A cable plug is screwed down onto the moulded connector base of a valve's solenoid. A flat seal between them must keep water out to IP65. Positions are from the axis of the plug's central M3 screw.

- Below: a flat face of 32.6 x 30.6 mm.
- Above: the plug's rim, 28 mm square outside with R 2.5 corners, and 25 mm square inside. It stands 0.3 mm proud of the plug's flat sole, which stops it from sinking deeper.
- Three blades pass through, each 6.3 mm wide and 0.8 mm thick. They stand 9 mm out at 0°, 90° and 180°, flat sides facing the screw.
- At 270°, also 9 mm out, both faces may carry a raised moulding scar.
- Fitters remove the plug to change a coil, and must not be able to refit the seal wrongly.
- Surroundings: mineral oil splashes, a warm coil.
- Quantity: 20,000 a year.

Only the band under the rim has to seal, so I keep that band whole and put every opening inside it. The part is cut from 1.5 mm NBR sheet, which withstands mineral oil. A flat outline needs only a steel-rule die, not a rubber mould.

- **Thickness:** the rim sinks 0.3 mm, and 0.3 / 1.5 is a 20% squeeze.
- **Outline:** 28 mm square with R 2.5 corners, the same as the rim.
- **Slots:** there are four for three blades. With one every 90°, the gasket fits in any of four positions and either way up. The spare slot clears the moulding scars, which would otherwise hold the faces apart.
- **Slot size:** 7.5 x 3 mm leaves at least 0.5 mm round a blade. The slots end 10.5 mm from the axis, 2 mm inside the rim's inner edge.
- **Webs:** the narrowest, from slot to outer edge, is 3.5 mm, over twice the thickness, so it stays firm in cutting and handling.
- **Screw hole:** 4 mm, which clears the M3 screw by 0.5 mm all round.

CAD program (build123d, mm):

```python
"""Plug gasket. It fits any way round; the slot with no blade takes the moulding scars of the connector base and the plug's sole."""

from build123d import *

BLADE_R = 9
PLUG_W = 28
PLUG_R = 2.5
GASKET_T, GASKET_SLOT, GASKET_HOLE = 1.5, (7.5, 3), 4
CUT = Mode.SUBTRACT
POLE_1, POLE_2, POLE_EARTH, POLE_EMPTY = [Rot(Z=angle) * Pos(BLADE_R, 0) for angle in (0, 180, 90, 270)]

with BuildPart() as part:
    with BuildSketch():
        RectangleRounded(PLUG_W, PLUG_W, PLUG_R)
        Circle(GASKET_HOLE / 2, mode=CUT)
        with Locations(POLE_1, POLE_2, POLE_EARTH, POLE_EMPTY):
            SlotOverall(*GASKET_SLOT, rotation=90, mode=CUT)
    extrude(amount=GASKET_T)

result = part.part
```
